This wall closes the left side of a tracked mulcher's hull and carries its track drive and lift. Positions are y/z, mm rearward and up from the ground, with the drive axis at 185/325: there an 88 mm housing passes, clamped by eight M8 screws on a 115 circle, first at 22.5°, against 380 N m and 11 kN radially; 50 mm square tubes pass at -80/170 and 270/170; two pins with 40 mm bosses outside bring 10 kN each at 690/720 and 585/485, held by M12 bolts from inside; 36 mm grommets sit at 276/455, 655/560, 560/630 and 130/500, and a drain at 512/359. The belly runs from y -405 round a 55 mm chin, along z 135, to a rear face leaning 16° through 750/762; removable 2 mm decks slope 15° through 166/616 to a 55° nose at -340/480, and side covers screw on outside with M6. It works wet and muddy, 120 a year.

Nearly everything here is a hole in one plane, so I cut the wall by laser from 4 mm S235 and fold it once. The fold is a 42 mm flange along the sloping top, 1,060 mm long with a 4 mm inside radius. It sits 2 mm under the deck line, so the decks lie on it, and it stiffens the long free edge.

The housing hole is 88.4 mm and the tube windows 50.4 mm, enough for painted or slightly uneven parts to enter. The torque puts 380 / 0.0575 / 8 = 830 N on each drive screw; the 11 kN bears on 88 × 4 mm, which is 31 MPa. At the pins the wall has only 13.5 mm bolt holes. The bosses bring in the load, and 10 kN over 40 × 4 mm is 63 MPa.

Four millimetres gives an M6 thread too few turns for covers that come off often. The eleven cover and deck holes are therefore countersunk for rivet nuts, whose heads lie flush under the sheets.

The part in build123d (millimetres):

```python
"""Left wall."""

from math import atan2, cos, degrees, radians, sin, tan
from build123d import *

PIVOT = (690, 720)
SPROCKET = (185, 325)
CYLINDER_FOOT = (585, 485)
BEND_R = {2: 2, 3: 3, 4: 4, 5: 5, 6: 8}
CLEAR = {3: 3.4, 4: 4.5, 5: 5.5, 6: 6.6, 8: 9, 10: 11, 12: 13.5, 16: 17.5, 20: 21}
SKIN = 2
WALL = 4
RIVET_NUT = (9, 11, 14)  # M6, countersunk: body, head and length
RIVET_SEAT = {"radius": RIVET_NUT[0] / 2, "counter_sink_radius": RIVET_NUT[1] / 2, "depth": 6, "counter_sink_angle": 90}
HULL_X = 320
FLOOR_Z = 135
FRONT_Y = -405
CHIN = 55
DECK_SEAM, DECK_SLOPE = (166, 616), 15
DECK_REAR = 546
NOSE_FOLD = -524
NOSE_SLOPE = 55
REAR_TOP, REAR_LEAN = (750, 762), 16
WALL_FLANGE = 42
EDGE_SCREW_X = 300
REAR_DECK_SCREWS, FRONT_DECK_SCREWS = (172, 430), (-243,)
PANEL_SCREWS = ((330, 372), (485, 372))
SIDE_SCREWS = ((95, 368), (-31, 368), (-330, 368), (245, 425), (250, 575), (-150, 480))
BED_DRAIN = (512, 8)
CROSS_TUBE, CROSS_WALL, CROSS_Y, CROSS_Z = 50, 4, (-80, 270), 170
STOP_AT = (655, 560)
HOSE_HOLE, GROMMET_D = (276, 455), 36
CUTTER_HOLE, SIGNAL_HOLE = (560, 630), (130, 500)
REDUCER_RING = (115, 8, 22.5)
HOUSING_TUBE = 88
BED_Z = 355


def step(point, length, angle):
    return point[0] + length * cos(radians(angle)), point[1] + length * sin(radians(angle))


def heading(a, b):
    return degrees(atan2(b[1] - a[1], b[0] - a[0]))


def on_deck(along, above=0):
    return step(step(DECK_SEAM, along, DECK_SLOPE), above, DECK_SLOPE + 90)


def on_rear(z, out=0):
    return REAR_TOP[0] - (REAR_TOP[1] - z) * tan(radians(REAR_LEAN)) + out / cos(radians(REAR_LEAN)), z


def facing(point, angle, x=0):
    """A place in the side view whose Z points along angle and whose X lies across the machine."""
    return Location((x, *point), (angle - 90, 0, 0))


def across(x, point, side=1):
    """A place on a cross axis, with Z pointing to that side."""
    return Location((x, *point), (0, 90 * side, 0))


def ring_of(diameter, count, start=0):
    return [step((0, 0), diameter / 2, start + k * 360 / count) for k in range(count)]


DECK = facing(DECK_SEAM, DECK_SLOPE + 90)
NOSE_TOP = on_deck(NOSE_FOLD)
NOSE_CHIN = (FRONT_Y - SKIN, NOSE_TOP[1] - (NOSE_TOP[0] - FRONT_Y + SKIN) * tan(radians(NOSE_SLOPE)))


def outline(*corners):
    """A polygon; a third number rounds that corner."""
    with BuildSketch() as sketch:
        Polygon(*[corner[:2] for corner in corners])
        for y, z, radius in [corner for corner in corners if len(corner) > 2]:
            fillet(sketch.vertices().sort_by_distance((y, z, 0))[0], radius)
    return sketch.sketch


def bend_corners(points, thick, far):
    """The corners of one face of a folded sheet, each with its radius; a third number is the inside radius of a rolled corner."""
    ways = [heading(a, b) for a, b in zip(points, points[1:])]
    turns = [(b - a + 180) % 360 - 180 for a, b in zip(ways, ways[1:])]
    bends = [(*step(p, far * thick / cos(radians(turn / 2)), way + turn / 2 + 90), (p[2:] or [BEND_R[thick]])[0] + thick * ((turn > 0) != far))
             for p, way, turn in zip(points[1:], ways, turns)]
    return [step(points[0], far * thick, ways[0] + 90), *bends, step(points[-1], far * thick, ways[-1] + 90)]


def folded(points, thick):
    """The section of a folded sheet: one face runs through the points, and the metal lies to their left."""
    return outline(*bend_corners(points, thick, far=False), *bend_corners(points, thick, far=True)[::-1])


lead_holes = (CUTTER_HOLE, SIGNAL_HOLE)

bend_start = -SKIN - WALL - BEND_R[WALL]
shoulder = on_deck(DECK_REAR - 6, bend_start)
with BuildPart() as wall:
    with BuildSketch(Plane.YZ):
        add(outline(shoulder, on_deck(NOSE_FOLD - 7, bend_start), (FRONT_Y, NOSE_CHIN[1] - 4), (FRONT_Y, FLOOR_Z + CHIN, 8),
                    (FRONT_Y + CHIN, FLOOR_Z, 8), (*on_rear(FLOOR_Z), 8), on_rear(shoulder[1])))
        with Locations(SPROCKET):
            Circle(HOUSING_TUBE / 2 + 0.2, mode=Mode.SUBTRACT)
            with Locations(*ring_of(*REDUCER_RING)):
                Circle(CLEAR[8] / 2, mode=Mode.SUBTRACT)
        with Locations(*[(y, CROSS_Z) for y in CROSS_Y]):
            RectangleRounded(CROSS_TUBE + 0.4, CROSS_TUBE + 0.4, 1.5 * CROSS_WALL + 0.2, mode=Mode.SUBTRACT)
        with Locations(PIVOT, CYLINDER_FOOT):
            Circle(CLEAR[12] / 2, mode=Mode.SUBTRACT)
        with Locations(HOSE_HOLE, STOP_AT, *lead_holes):
            Circle(GROMMET_D / 2, mode=Mode.SUBTRACT)
        with Locations((BED_DRAIN[0], BED_Z + BED_DRAIN[1] / 2)):
            Circle(BED_DRAIN[1] / 2, mode=Mode.SUBTRACT)
    extrude(amount=-WALL)
    # top flange, which carries the decks
    section = folded([(0, bend_start - 1), (0, -SKIN), (-WALL_FLANGE, -SKIN)], WALL)
    extrude(DECK * Pos(0, DECK_REAR - 6) * Rot(90, 0, 0) * section, DECK_REAR - 6 - NOSE_FOLD - 4, dir=-Plane(DECK).y_dir)
    with Locations(*[DECK * Pos(EDGE_SCREW_X - HULL_X, v, -SKIN) for v in REAR_DECK_SCREWS + FRONT_DECK_SCREWS],
                   *[across(0, at) for at in SIDE_SCREWS + PANEL_SCREWS]):
        CounterSinkHole(**RIVET_SEAT)

result = wall.part
```
